To make a robot's pointing arm visible across a hall, its outer face carries a raised plate whose rim glows. Along the arm from the shoulder's axis, the plate sits on a flat pad that tapers from a 26 mm radius about -12 mm to a 12 mm radius about 296 mm, with screw bosses for 3 mm countersunk screws at -27 and 296 mm and a 36 mm hole at 0, through which the leads come. The light is a side-emitting LED strip, 250 x 10 x 2 mm, stuck to the pad from 22 to 272 mm, and a flat white cover is taped on top; visitors touch it, and 600 are needed a year.

The rim has to glow while the strip stays hidden, so the plate itself must carry the light sideways. Light-guide acrylic does that, and a laser leaves its edges clear in one cut. The slot's walls stay clear, to let the light in, but through a clear rim one would see the strip's LEDs as dots; so the rim is rubbed matt with 400 grit paper. The laser also leaves the edges stressed, and the alcohol that wipes off visitors' finger marks would craze them. Once countersunk and rubbed, the plate is therefore annealed at 70 to 80 °C for at least 2 hours and cooled slowly, before it is fitted.

The plate follows the pad's outline, 346 mm long, and is 6 mm thick, which gives a bright band round the arm. A 12 mm slot right through it takes the 10 mm strip with 1 mm each side; the strip shines into the slot's walls and the light leaves at the rim.

The slot runs from -12 to 280 mm, longer than the strip. Its upper end lies over the hole in the pad, so the leads come up inside it.

Two 3.2 mm holes lie beyond the slot's ends, at the bosses. They are countersunk to 6 mm, so the screw heads lie flush and the taped cover stays flat.

The model, in FreeCAD:

```python
"""Arm light plate."""

import math
import FreeCAD as App
import Part
from FreeCAD import Vector

PAD_S0 = -12
PAD_R0 = 26
PAD_S1 = 296
PAD_R1 = 12
LIGHT_T = 6
ARM_SCREWS = [-27, 27, 75, 190, 296]
SIDES = (-1, 1)


def pad_outline():
    slope = math.asin((PAD_R0 - PAD_R1) / (PAD_S1 - PAD_S0))
    top, tip = [[Vector(s + r * math.sin(slope), side * r * math.cos(slope), 0) for side in SIDES] for s, r in ((PAD_S0, PAD_R0), (PAD_S1, PAD_R1))]
    return Part.Face(Part.Wire([
        Part.Arc(top[1], Vector(PAD_S0 - PAD_R0, 0, 0), top[0]).toShape(),
        Part.LineSegment(top[0], tip[0]).toShape(),
        Part.Arc(tip[0], Vector(PAD_S1 + PAD_R1, 0, 0), tip[1]).toShape(),
        Part.LineSegment(tip[1], top[1]).toShape(),
    ]))


def slot_outline(start, end, width):
    r = width / 2
    a, b = start + r, end - r
    return Part.Face(Part.Wire([
        Part.LineSegment(Vector(a, -r, 0), Vector(b, -r, 0)).toShape(),
        Part.Arc(Vector(b, -r, 0), Vector(end, 0, 0), Vector(b, r, 0)).toShape(),
        Part.LineSegment(Vector(b, r, 0), Vector(a, r, 0)).toShape(),
        Part.Arc(Vector(a, r, 0), Vector(start, 0, 0), Vector(a, -r, 0)).toShape(),
    ]))


LIGHT_SCREWS, LIGHT_SLOT = (ARM_SCREWS[0], ARM_SCREWS[-1]), (-12, 280, 12)

plate = pad_outline().extrude(Vector(0, 0, LIGHT_T))
plate = plate.cut(slot_outline(*LIGHT_SLOT).extrude(Vector(0, 0, LIGHT_T)))  # the LED strip lies in it
for s in LIGHT_SCREWS:
    plate = plate.cut(Part.makeCylinder(1.6, LIGHT_T, Vector(s, 0, 0)))
    plate = plate.cut(Part.makeCone(1.6, 3, 3 - 1.6, Vector(s, 0, LIGHT_T - (3 - 1.6))))

result = plate
Part.show(result)
```
